- Sits between an arm's side wall and the flat bar that the arm hangs on, and lets the bar's angle be set.
- Datum: the arm's hinge axis; x toward the carriage, z up, y outward from the wall.
- From the wall come two 4 mm dowels at x = −40 and −25, z = 3. An M4 screw at x = −32, z = 3 goes into the arm.
- The bar's inner face is at y = 6. It is 4 thick, spans z = −5 to 11 and ends at x = −44. It turns on the dowel at −25, and has a second M4 screw hole at x = −18, z = 3.
- An M4 set screw, 12 long with a lock nut, pushes up on the bar's tail at x = −40, y = 8.5, with up to 1,370 N.
- The hinge's fork starts at x = −7; the carriage's top is at z = −13 from x = −22 on.
- 15 a year.

The gap between wall and bar is 6 mm, so the plate is milled to that thickness. A ledge at its lower rear corner stands out another 6 mm, under the bar's tail, and carries the set screw.

The ledge is 11 long and 6 high, and stays 1 mm below the bar so that the bar can turn. The screw pushes 2.5 mm outside the plate's face: 1,370 × 2.5 / 66 mm³ is 52 MPa at the root, small for S355. Steel also gives the 6 mm of M4 thread a good life when it is set again and again.

Both dowel holes are reamed 0.04 over size, so the plate slips on and the dowels take the push. The screw at −32 passes through; the one at −18 has its thread here. The plate ends at x = −12, 5 mm short of the fork, and its lower edge rises toward the carriage.

Zinc plating follows, with reamed holes plugged.

CAD program (FreeCAD, mm):

```python
"""Near adapter.

The origin lies on the hinge axis, in the plane of the arm's wall. x is as in the brief, but here y is up and z points outward from the wall.
"""

import math
import FreeCAD as App
import Part
from FreeCAD import Vector

UP = Vector(0, 0, 1)
FAR = Vector(0, 1, 0)
CLEARANCE = {3: 3.4, 4: 4.5, 5: 5.5, 6: 6.6, 8: 9}
LEAD_IN = 0.3
DOWEL_PLAY = 0.04
TOGGLE_Y = 28  # from the arm's middle to the middle of the bar's thickness
PIN_D = 4
BAR_BOTTOM = -5
BAR_TOP = 11
LUG_Z, LUG_SCREWS = 3, (-32, -18)
DOWEL_X, JACK_X, JACK_Y = -25, -40, TOGGLE_Y + 0.5
LUG_PINS = (JACK_X, DOWEL_X)
ADAPTER_FROM, ADAPTER_TO, ADAPTER_T = -46, -12, 6
LEDGE_TO = -35
LEDGE_TOP = BAR_BOTTOM - 1
LEDGE_BOTTOM = -12
LEDGE_OUT = 6
ADAPTER_OUTLINE = [(ADAPTER_FROM, LEDGE_BOTTOM, 2), (LEDGE_TO + 1, LEDGE_BOTTOM, 2), (ADAPTER_TO, BAR_BOTTOM, 2), (ADAPTER_TO, BAR_TOP, 2), (ADAPTER_FROM, BAR_TOP, 2)]
LEDGE_OUTLINE = [(ADAPTER_FROM, LEDGE_BOTTOM, 2), (LEDGE_TO, LEDGE_BOTTOM, 1), (LEDGE_TO, LEDGE_TOP, 1), (ADAPTER_FROM, LEDGE_TOP, 1)]
ARM_W = 40


def rounded(corners):
    """A face through corners (x, y, radius)."""
    points = [Vector(x, y, 0) for x, y, radius in corners]
    arcs = []
    for i, (x, y, radius) in enumerate(corners):
        corner = points[i]
        back = (points[i - 1] - corner).normalize()
        ahead = (points[(i + 1) % len(points)] - corner).normalize()
        half = back.getAngle(ahead) / 2
        reach = radius / math.tan(half)
        middle = corner + (back + ahead).normalize() * (radius / math.sin(half) - radius)
        arcs.append((corner + back * reach, middle, corner + ahead * reach))
    edges = []
    for i, (start, middle, end) in enumerate(arcs):
        edges.append(Part.Arc(start, middle, end).toShape())
        edges.append(Part.LineSegment(end, arcs[(i + 1) % len(arcs)][0]).toShape())
    return Part.Face(Part.Wire(edges))


def adapter_holes():
    """z = 0 lies on the arm's wall."""
    pin_r = (PIN_D + DOWEL_PLAY) / 2
    holes = []
    for x in LUG_PINS:
        holes.append(Part.makeCylinder(pin_r, ADAPTER_T, Vector(x, LUG_Z, 0), UP))
        holes.append(Part.makeCone(pin_r + LEAD_IN, pin_r, LEAD_IN, Vector(x, LUG_Z, 0), UP))
    holes.append(Part.makeCylinder(CLEARANCE[4] / 2, ADAPTER_T, Vector(LUG_SCREWS[0], LUG_Z, 0), UP))
    holes.append(Part.makeCylinder(4 / 2, ADAPTER_T, Vector(LUG_SCREWS[1], LUG_Z, 0), UP))
    holes.append(Part.makeCylinder(4 / 2, LEDGE_TOP - LEDGE_BOTTOM, Vector(JACK_X, LEDGE_BOTTOM, JACK_Y - ARM_W / 2), FAR))
    return holes


adapter = rounded(ADAPTER_OUTLINE).extrude(UP * ADAPTER_T)
ledge = rounded(LEDGE_OUTLINE).extrude(UP * (ADAPTER_T + LEDGE_OUT))
adapter = adapter.fuse(ledge).removeSplitter()
for hole in adapter_holes():
    adapter = adapter.cut(hole)

result = adapter
Part.show(result)
```
